The shroud closes the front of a three-pole 690 V contact block, supports its six fixed contacts, guides the wires in and carries the pivot of a cam; 100,000 a year, finger-safe and flame-retardant. From its front face, with poles 13.5 mm apart, the contacts' feet lie 8.8 mm back and reach from 5 to 15 mm above and below the axis, each pressed forward with 4 N, and wires up to 6 mm² enter from top and bottom to clamps at 19.5 mm; the cam is 24 mm across, ends 6 mm back and, like the shaft before it, has a 3.2 mm bore, the shaft's ending 4.3 mm back. A housing in front brings four tenons, 2.2 x 6.8 mm and 2.5 mm long, at 12.6 mm sideways and 11 mm up and down, which pass on an 80 N wire pull, and four hooks, 2.8 mm wide and 6.75 mm sideways, which run through the shroud into the body between 12.3 and 15.1 mm up and down; the body behind is 55 mm high with 3.3 mm wide ducts between the poles, and an add-on unit must be gripped in side channels 18.6 mm out. The cam draws a 7 mm thick carrier 4.2 mm forward to close the contacts: on either side its post, 12.3 to 15.3 mm out with a lug reaching in to 9.75 mm, then ends 0.2 mm behind the front face, and its wing, 16.4 to 18 mm out, 1.8 mm behind it.

Supporting live contacts on one side and a cam on the other calls for an insulating plate with relief on both faces, moulded in flame-retardant glass-filled nylon.

- **Cam well:** 24.6 mm across and 6.1 mm deep in a 7 mm plate. A 3 mm pin rises 4.3 mm from its floor, through the cam and 2.5 mm into the shaft, so both turn on one centre.
- **Beds:** raised pads carry the contacts' feet at 8.8 mm. The middle pair is joined across the axis, 1 mm lower.
- **Barriers:** ribs 2.6 mm wide stand in the ducts up to 18 mm back and lengthen the creepage path between poles.
- **Wire entries:** funnels narrow from 10 to 5 mm. They lead the strands in and keep a 12 mm finger out.
- **Mortises:** four, 7 mm high, so each tenon has 0.1 mm at either end.
- **Side grip:** four spring fingers, 1.1 mm thick, lean into the channels.

The parting line follows the front face, but climbs to the tips of the four fingers: they lean in by 1.3 mm, so the front half of the mould must form their inner sides.

The part in CadQuery (millimetres):

```python
"""Terminal shroud."""

from math import radians, tan
import cadquery as cq

DRAFT = 0.5
LEAN = tan(radians(DRAFT))
PLAY = 0.2  # a side, between mouldings that run on each other
FIT = 0.1  # a side, between mouldings that nest
WALL = 1.5
RIB = 1.2
BLOCK_W = 42
BLOCK_H = 55
CORE_D = 3.2
STAR_END = 4.3
CAM_R = 12
CAM_HUB_R = 9.5
WELL_END = 6.1
HOOK_W = 2.8
HOOK_T = 2
HOOK_L = 12
BARB = 0.7
MORTISE_X = 13.8
MORTISE_Y = 11
MORTISE_W = 4.8
MORTISE_H = 7
PITCH = 13.5
KNEE_Y, SLOPE_Z = 20, 4.6
SHROUD_EDGE = ((17.6, 21.3), (19.5, 22.2), (19.5, BLOCK_H / 2))
SHROUD_T, FUNNEL_Y, FUNNEL_HEEL, FUNNEL_END = 7, 23.7, 12, 15.3
MOUTH_W, MOUTH_Z, THROAT_W = 10, 6, 5
GROOVE_W, GROOVE_Y, GROOVE_H = 5, 21, 9.5
SLOTS, SLOT_Y, SLOT_H = ((-14.2, 8), (0, 6.6), (14.2, 8)), 24.9, 2.4
CREST_W, CREST_H, CREST_END = 1.8, 1.3, 18
FINGER_Y, FINGER_T, FINGER_ROOT, FINGER_END, FINGER_DROP = 18.7, 1.1, 2.2, 10.5, 1.3
CHANNEL_X = 18.6
BASE_END = 29
BODY_END = 24
DUCT_Y = 25.9
HOUSING_HOOK_Y = 14.3
BAR_W = 2.1
BAR_T = 2.5
STRIP_T = 1.5
STRIP_W = 5
STRIP_R = 1.2
STRIP_Z = 8.8
STRIP_END = 5
RISER_Y = 13.8
BED_W = 7.6
BED_DIP = 1
CAGE_T = 1.2
CAGE_H = 6
TERMINAL_Y = 19.5
WIRE_ROOM = 4.2
CARRIER_T = 7
FIN_W = 2.6
POST_W = 3
CAGE_NEAR, CAGE_FAR = TERMINAL_Y - CAGE_H / 2, TERMINAL_Y + CAGE_H / 2
SILL_Z = STRIP_Z + CAGE_T + FIT
TONGUE_RISE = CAGE_T + WIRE_ROOM
WAY_H = CARRIER_T + 2.5 * PLAY
POST_X = CAM_R + 3 * FIT


def level(z):
    return cq.Workplane("XY", origin=(0, 0, z))


def halves(points):
    """An outline from its right half."""
    return [*points, *((-u, v) for u, v in reversed(points))]


def lanes(count, width, near, far):
    """Rectangles from y = near to far in both halves of the block: 3 for the poles, 2 for the ducts between them."""
    return level(SHROUD_T).rarray(PITCH, near + far, count, 2).rect(width, far - near)


def slope(y):
    """Depth of the block's sloping front at height y."""
    return SLOPE_Z * (y - KNEE_Y) / (BLOCK_H / 2 - KNEE_Y)


top, floor = BLOCK_H / 2, SHROUD_T - RIB

# The room in front of the block
block_front = (
    cq.Workplane("YZ")
    .polyline(halves([(BLOCK_H, -BLOCK_H), (BLOCK_H, slope(BLOCK_H)), (KNEE_Y, 0)]))
    .close()
    .extrude(BLOCK_H, both=True)
)

# The room behind the shroud
shroud_back = (
    cq.Workplane("YZ")
    .polyline(halves([(FUNNEL_Y - 0.05, SHROUD_T), (FUNNEL_Y, FUNNEL_HEEL), (top, FUNNEL_END), (top + PLAY, BASE_END)]))
    .close()
    .extrude(BLOCK_W, both=True)
)

sections = []
for y, w, z in ((top, MOUTH_W, MOUTH_Z), (FUNNEL_Y - FIT, THROAT_W, SILL_Z)):
    outline = halves([(w / 2, z), (w / 2 + (BODY_END - z) * 2 * LEAN, BODY_END)])
    sections.append(cq.Wire.makePolygon([cq.Vector(u, y, v) for u, v in outline], close=True))
funnel = cq.Workplane(obj=cq.Solid.makeLoft(sections))

side = (
    cq.Workplane("YZ")
    .polyline(halves([(KNEE_Y, 0), (top + CREST_H, slope(top + CREST_H)), (top + CREST_H, BODY_END)]))
    .close()
    .extrude(CREST_W, both=True)
    .edges("|X")
    .edges(">>Z[1]")
    .fillet(2)
)
crest = (
    level(0)
    .placeSketch(cq.Sketch().rect(CREST_W, BLOCK_H + 2 * CREST_H).vertices().fillet(0.4))
    .extrude(CREST_END, taper=DRAFT)
    .intersect(side)
    .cut(cq.Workplane("XY").box(BLOCK_W, 2 * (DUCT_Y - 1), BLOCK_H))
)

# Spring fingers that hold an add-on pole in the side channels
finger_w = BLOCK_W / 2 - CHANNEL_X - PLAY
edge = [(FINGER_Y, 0), (FINGER_Y, FINGER_ROOT), (FINGER_Y - FINGER_DROP, FINGER_END)]
fingers = (
    cq.Workplane("XY", origin=(BLOCK_W / 2 - finger_w / 2, 0, 0))
    .rect(finger_w, BLOCK_H)
    .extrude(FINGER_END, taper=DRAFT)
    .union(cq.Workplane("XY", origin=(CHANNEL_X, 0, 0)).rect(3, BLOCK_H).extrude(FINGER_ROOT))
    .intersect(
        cq.Workplane("YZ")
        .polyline([*((y + FINGER_T, z) for y, z in edge), *reversed(edge)])
        .close()
        .extrude(BLOCK_W)
    )
    .mirror("YZ", union=True)
    .mirror("XZ", union=True)
)

# A waist between two wider ends, whose slanted flanks run on to a point inside the waist
(waist_x, waist_y), (end_x, end_y), _ = SHROUD_EDGE
point_y = waist_y - waist_x * (end_y - waist_y) / (end_x - waist_x)
shroud_end = (
    level(0)
    .polyline([(0, point_y), (end_x, end_y), (end_x, top), (-end_x, top), (-end_x, end_y)])
    .close()
    .extrude(FUNNEL_END - 0.6, taper=DRAFT)
)
shroud = (
    level(0)
    .rect(2 * waist_x, 2 * end_y)
    .extrude(FUNNEL_END - 0.6, taper=DRAFT)
    .union(shroud_end)
    .union(shroud_end.mirror("XZ"))
    .cut(block_front)
)
shroud = (
    shroud.edges("|X")
    .edges(cq.selectors.BoxSelector((-BLOCK_W, -BLOCK_H, SLOPE_Z - 1), (BLOCK_W, BLOCK_H, SLOPE_Z)))
    .fillet(2)
    .cut(shroud_back)
)
for x in (-PITCH / 2, PITCH / 2):
    shroud = shroud.union(crest.translate((x, 0, 0)))
shroud = shroud.union(fingers)
for x in (-PITCH, 0, PITCH):
    cell = funnel.translate((x, 0, 0))
    shroud = shroud.cut(cell).cut(cell.mirror("XZ"))

shroud = shroud.cut(
    level(0).rarray(PITCH, 2 * GROOVE_Y, 2, 2).rect(GROOVE_W, GROOVE_H).extrude(floor, taper=DRAFT)
)
for x, length in SLOTS:
    shroud = shroud.cut(
        level(0).pushPoints([(x, SLOT_Y), (x, -SLOT_Y)]).slot2D(length, SLOT_H).extrude(floor, taper=DRAFT)
    )

# Well for the face cam with a pivot for cam and shaft, mortises for the housing, and coring
mortises = (
    cq.Sketch()
    .rarray(2 * MORTISE_X, 2 * MORTISE_Y, 2, 2)
    .rect(MORTISE_W, MORTISE_H)
    .reset()
    .vertices()
    .fillet(1)
)
pivot = (
    level(WELL_END)
    .circle(CORE_D / 2 - FIT)
    .extrude(-STAR_END, taper=DRAFT)
    .faces("<Z")
    .edges()
    .chamfer(0.4)
)
shroud = (
    shroud.cut(level(0).circle(POST_X).extrude(WELL_END, taper=DRAFT))
    .cut(level(0).placeSketch(mortises).extrude(WELL_END, taper=DRAFT))
    .cut(
        level(0)
        .pushPoints([(0, HOUSING_HOOK_Y), (0, -HOUSING_HOOK_Y)])
        .slot2D(BED_W, WALL)
        .extrude(WELL_END, taper=DRAFT)
    )
    .union(pivot)
)

# Beds that rise into the cells, props and sills for the terminals, and barriers in the ducts
shroud = (
    shroud.union(level(SHROUD_T).rect(BED_W, 2 * STRIP_END).extrude(STRIP_Z - BED_DIP - SHROUD_T))
    .union(lanes(3, BED_W, STRIP_END, CAGE_FAR).extrude(STRIP_Z - SHROUD_T))
    .union(lanes(3, STRIP_W, CAGE_FAR + PLAY, FUNNEL_Y).extrude(SILL_Z - FIT - SHROUD_T))
)
for outline, end in (
    (lanes(3, STRIP_W, RISER_Y + STRIP_T + FIT / 2, CAGE_NEAR - FIT), STRIP_Z + TONGUE_RISE - STRIP_R),
    (lanes(2, FIN_W, HOUSING_HOOK_Y + 1, DUCT_Y - 3 * FIT), HOOK_L - BAR_T - PLAY),
    (lanes(2, FIN_W, HOUSING_HOOK_Y + BAR_W + 2 * PLAY, DUCT_Y - 3 * FIT), CREST_END),
):
    shroud = shroud.union(outline.extrude(end - SHROUD_T, taper=DRAFT))
pockets = (
    cq.Sketch()
    .rarray(PITCH, 2 * TERMINAL_Y - 0.6, 3, 2)
    .rect(3.4, CAGE_H - 0.8)
    .reset()
    .vertices()
    .fillet(0.8)
)
shroud = shroud.cut(level(STRIP_Z).placeSketch(pockets).extrude(3 - STRIP_Z, taper=DRAFT))

# Ways for the carrier's posts and wings and for the housing's hooks
for near, far, end in ((CAM_HUB_R - FIT, POST_X + POST_W + 3 * FIT, 0), (POST_X, BLOCK_W, WALL)):
    middle = (near + far) / 2
    shroud = shroud.cut(
        level(SHROUD_T)
        .pushPoints([(-middle, 0), (middle, 0)])
        .rect(far - near, WAY_H)
        .extrude(end - SHROUD_T, taper=DRAFT)
    )
shroud = shroud.cut(
    level(SHROUD_T)
    .rarray(PITCH, 2 * HOUSING_HOOK_Y - HOOK_T + BARB, 2, 2)
    .rect(HOOK_W + 3 * FIT, HOOK_T + BARB + 2.5 * PLAY)
    .extrude(-SHROUD_T, taper=DRAFT)
)

result = shroud
```
